This duct joins a cleaning robot's dust bin to its blower, and separately to a rear port where a dock sucks the bin empty. Datum: floor under the robot's centre; x left, y back, z up, in mm.
- Bin's rear wall: y 70.4 at z 38, leaning back 1°. Ports z 38 to 47.5: air x −8 to 26, dust x −31 to −17, the latter with a flap that swings into the duct. A 2 mm foam gasket covers the wall
- Rear port: x −32 to −16, z 31 to 47.5, in a shell of inner radius 159
- Blower: 26 mm inlet at (5, 108), underside z 52.6; three mounts on radius 37.5 at 75°, 215° and 315° from x toward y, seats z 59
- Blower's exhaust: leaves at x 34 and flows left, along a wall that begins at x 34.6, y 119.5 to 121.7; this part closes the gaps from its own left side to that wall and to the shell
- Deck: z 29, under 1.5 mm foam; hollow screw towers to z 40 at (0, 138) and (21, 84)
- Gap to close in the bin well's rear wall: x −35 to 30, up to z 78.7.

Suction 7 kPa. 300,000 yearly.

Two air paths run side by side to the rear, so one moulding with a wall between them serves both. It is a tray upside down, with 2 mm walls; the foam on the deck closes it from below, which saves a floor and lets the core out. ABS is enough for 7 kPa.

The air side is 41 mm wide and 18 high inside, about 740 mm² against the port's 320, so it adds little loss. The dust side is 18 mm wide and runs on to the rear port. Its mouth is larger than the bin's port, so the flap can swing. Its rear end stops 0.5 to 1.1 mm short of the shell. Left open, that is a slot of about 40 mm² against the bin port's 133, and nearly a quarter of the dock's air would bypass the bin. So a strip of soft foam 2 mm wide and 1.5 mm thick is stuck round this end, on the edges of the roof and both side walls, and reaches down to the deck. The shell's rear panel must then be pushed on from behind: sliding down from above, it could drag the strip off.

The roof is at z 50.5, which leaves 2.1 mm for a seal under the blower. Three posts rise to z 59 for its mounts; the one at 315° stands on a hollow column beside the wall. Two bosses reach down to the deck's towers.

At the front a thin bulkhead rises to z 78.7 and fills the gap in the bin's well. The front face leans 1° with the bin, 1.4 mm from it, so the gasket is squeezed evenly.

The part in build123d (millimetres):

```python
"""Inlet duct. Bin to blower, and beside it the way from the emptying flap to the rear port."""

import math
from build123d import *

SHELL = 3
DRAFT, RIB_DRAFT = 1.0, 0.6
COVE = 1                                 # inside corners of walls
PLAY = 0.3                               # between mouldings
R_BODY = 162
Z_DECK = 29
DEEP_SCREW = (0, 138)
PILOT = 2.3
BOSS = 6.2
BIN_Y = (-5, 71)
Z_BIN_RIM = 73.3
Z_WELL = 78.7
Z_DUCT_FOOT = Z_DECK + 1
BIN_PORTS, Z_PORT = ((-31, -17), (-8, 26)), (38, 47.5)
DUCT_X, Z_DUCT, DUCT_SCREW = (-35, 30), 50.5, (21, 84)
BLOWER = (5, 108)
R_BLOWER = 31
BLOWER_EARS = (75, 215, 315)
Z_BLOWER_POST = 59


def polar(r, angle, at=(0, 0)):
    return (at[0] + r * math.cos(math.radians(angle)), at[1] + r * math.sin(math.radians(angle)))


def heading(a, b):
    return math.degrees(math.atan2(b[1] - a[1], b[0] - a[0]))


def lean(height, draft=DRAFT):
    return height * math.tan(math.radians(draft))


FRONT = Plane.XZ                         # its normal points forward


class Via(tuple):
    """A point that an arc passes through."""


def figure(*corners):
    """A closed outline through corners (x, y); a third number rounds that corner."""
    path = []
    for k, c in enumerate(corners):
        if len(c) == 3 and c[2] > 0:
            p = Vector(c[:2])
            a, b = ((Vector(n[:2]) - p).normalized() for n in (corners[k - 1], corners[(k + 1) % len(corners)]))
            half = math.radians(a.get_angle(b)) / 2
            back, sag = c[2] / math.tan(half), c[2] / math.sin(half) - c[2]
            path += [tuple(p + a * back), Via(p + (a + b).normalized() * sag), tuple(p + b * back)]
        else:
            path.append(c if isinstance(c, Via) else tuple(c[:2]))
    edges = []
    for k, p in enumerate(path):
        before, after = path[k - 1], path[(k + 1) % len(path)]
        if isinstance(p, Via):
            edges.append(Edge.make_three_point_arc(before, tuple(p), after))
        elif not isinstance(after, Via) and (Vector(p) - Vector(after)).length > 1e-5:
            edges.append(Edge.make_line(p, after))
    face = Face(Wire(edges))
    return face if face.normal_at().Z > 0 else -face


def rect(x0, x1, y0, y1, r=0, grow=0):
    (x0, x1), (y0, y1) = sorted((x0, x1)), sorted((y0, y1))
    return figure((x0 - grow, y0 - grow, r), (x1 + grow, y0 - grow, r), (x1 + grow, y1 + grow, r), (x0 - grow, y1 + grow, r))


def disc(r, at=(0, 0)):
    return Face(Wire.make_circle(r, Plane((*at, 0))))


def discs(d, places):
    return [disc(d / 2, at) for at in places]


def link(a, ra, b, rb):
    """Two circles and their tangents."""
    way, spread = heading(a, b), math.degrees(math.acos((ra - rb) / math.dist(a, b)))
    return figure(polar(ra, way + spread, a), Via(polar(ra, way + 180, a)), polar(ra, way - spread, a),
                  polar(rb, way - spread, b), Via(polar(rb, way, b)), polar(rb, way + spread, b))


def drafted(face, z0, z1, draft=DRAFT, plane=Plane.XY):
    """The outline at z0, drawn to z1 and narrowing by the draft."""
    way = math.copysign(1, z1 - z0)
    body = Solid.extrude(Pos(0, 0, z0) * face, (0, 0, z1 - z0))
    if draft:
        walls = [f for f in body.faces() if abs(f.normal_at().Z) < 0.5]
        body = body.draft(walls, Plane((0, 0, z0), z_dir=(0, 0, way)), draft)
    return body if plane is Plane.XY else plane.location * body


def rounded(face, z0, z1, r=COVE, draft=DRAFT, plane=Plane.XY):
    """Drafted, with the edge of its far end rounded."""
    body = drafted(face, z0, z1, draft)
    return plane.location * body.fillet(r, body.faces().sort_by(Axis.Z)[-1 if z1 > z0 else 0].edges())


def coved(face, z0, z1, r=COVE, draft=DRAFT):
    """Drafted, with a fillet round its root."""
    ground = drafted(rect(-200, 200, -200, 200), z0, 2 * z0 - z1, 0)
    body = drafted(face, z0, z1, draft) + ground
    root = next(wire for f in body.faces() for wire in f.inner_wires())
    return (body.fillet(r, root.edges()) - ground).solid()


def pad(faces, z0, z1, draft=DRAFT, plane=Plane.XY, mode=Mode.ADD):
    add([drafted(f, z0, z1, draft, plane) for f in (faces if isinstance(faces, list) else [faces])], mode=mode)


def pocket(faces, z0, z1, draft=DRAFT, plane=Plane.XY):
    pad(faces, z0, z1, draft, plane, Mode.SUBTRACT)


def holes(d, places, z0, z1, plane=Plane.XY):
    pocket(discs(d, places), z0, z1, 0, plane)


def cut(*bodies):
    add(list(bodies), mode=Mode.SUBTRACT)


def across(face, x0, x1):
    """A section (y, z) drawn along x."""
    return drafted(face, x0, x1, 0, Plane.YZ)


Z_DUCT_TOWER, R_INSIDE = 40, R_BODY - SHELL - PLAY
FLAP = (-BIN_PORTS[0][1] - 0.8, -BIN_PORTS[0][0] + 0.8, Z_PORT[0] - 0.7, Z_PORT[1] + 3)
Y_DUCT = BIN_Y[1] - lean(Z_BIN_RIM - Z_DECK) + 1.4
BLOWER_SCREWS, R_INLET = [polar(R_BLOWER + 6.5, a, BLOWER) for a in BLOWER_EARS], 13


def duct_mouths():
    flap = rect(-FLAP[1], -FLAP[0], FLAP[2], Z_PORT[1] + 0.5, 1, 0.2)
    return [drafted(f, -Y_DUCT - 4.2, -Y_DUCT + 1, -DRAFT, FRONT) for f in (flap, rect(*BIN_PORTS[1], *Z_PORT, 2))]


X_DUCT_SPLIT = BIN_PORTS[0][1] + 1.6


def duct_body():
    (x0, x1), split, end = DUCT_X, X_DUCT_SPLIT, lambda x: math.sqrt((R_INSIDE - PLAY) ** 2 - x * x)
    outline = figure((x0, Y_DUCT), (x1, Y_DUCT), (x1, 119.5), (x1 + 4, 119.5), (x1 + 4, 122), (x1, 122), (x1, end(x1)), (x1 - 2.5, end(x1)), (x1 - 2.5, 150, COVE),
                     (split + 2.2, 150, COVE), (split + 2.2, end(split)), (x0, end(x0)))  # a foam strip seals this last end to the shell
    return drafted(outline, Z_DECK, Z_DUCT)


(x0, x1), split = DUCT_X, X_DUCT_SPLIT
bulkhead = figure((Y_DUCT + lean(Z_DUCT - 1 - Z_DECK), Z_DUCT - 1), (Y_DUCT + 6, Z_DUCT - 1), (Y_DUCT + 6, Z_DUCT), (Y_DUCT + 3.2, Z_DUCT, COVE),
                  (Y_DUCT + 2.7, Z_WELL), (Y_DUCT + lean(Z_WELL - Z_DECK), Z_WELL))
outer = BLOWER_SCREWS[-1]  # this post stands on a hollow column beside the wall
with BuildPart() as duct:
    add(duct_body())
    pad(link(outer, BOSS / 2 + 1.5, (x1 - 2, outer[1]), BOSS / 2 + 1.5), Z_DUCT_FOOT, Z_DUCT)
    pocket(disc(2, outer), Z_DUCT_FOOT, Z_DUCT - 2)
    add(across(bulkhead, x0, x1) & drafted(rect(x0, x1, 60, 90), Z_DECK, Z_WELL))
    add([coved(f, Z_DUCT, Z_BLOWER_POST) for f in discs(BOSS, BLOWER_SCREWS)])
    cut(*[rounded(f, Z_DECK, Z_DUCT - 2) for f in (rect(x0 + 2, split + 0.3, Y_DUCT + 2.2, 170, 1.5), rect(split + 2.3, x1 - 2, Y_DUCT + 2.2, 148, 1.5))])
    add([coved(f, Z_DUCT - 2, Z_DUCT_TOWER) for f in discs(BOSS, [DEEP_SCREW, DUCT_SCREW])])
    pocket(discs(PILOT + 0.1, [DEEP_SCREW, DUCT_SCREW]), Z_DUCT_TOWER, Z_DUCT - 2, RIB_DRAFT)
    pocket(discs(PILOT + 0.1, BLOWER_SCREWS), Z_BLOWER_POST, Z_DUCT, RIB_DRAFT)
    holes(2 * R_INLET, [BLOWER], Z_DUCT - 2, Z_DUCT)
    cut(*duct_mouths())
    pocket(rect(x0 - 1, x1 + 5, Y_DUCT - 1, 170), Z_DECK, Z_DUCT_FOOT, 0)

result = duct.part
```
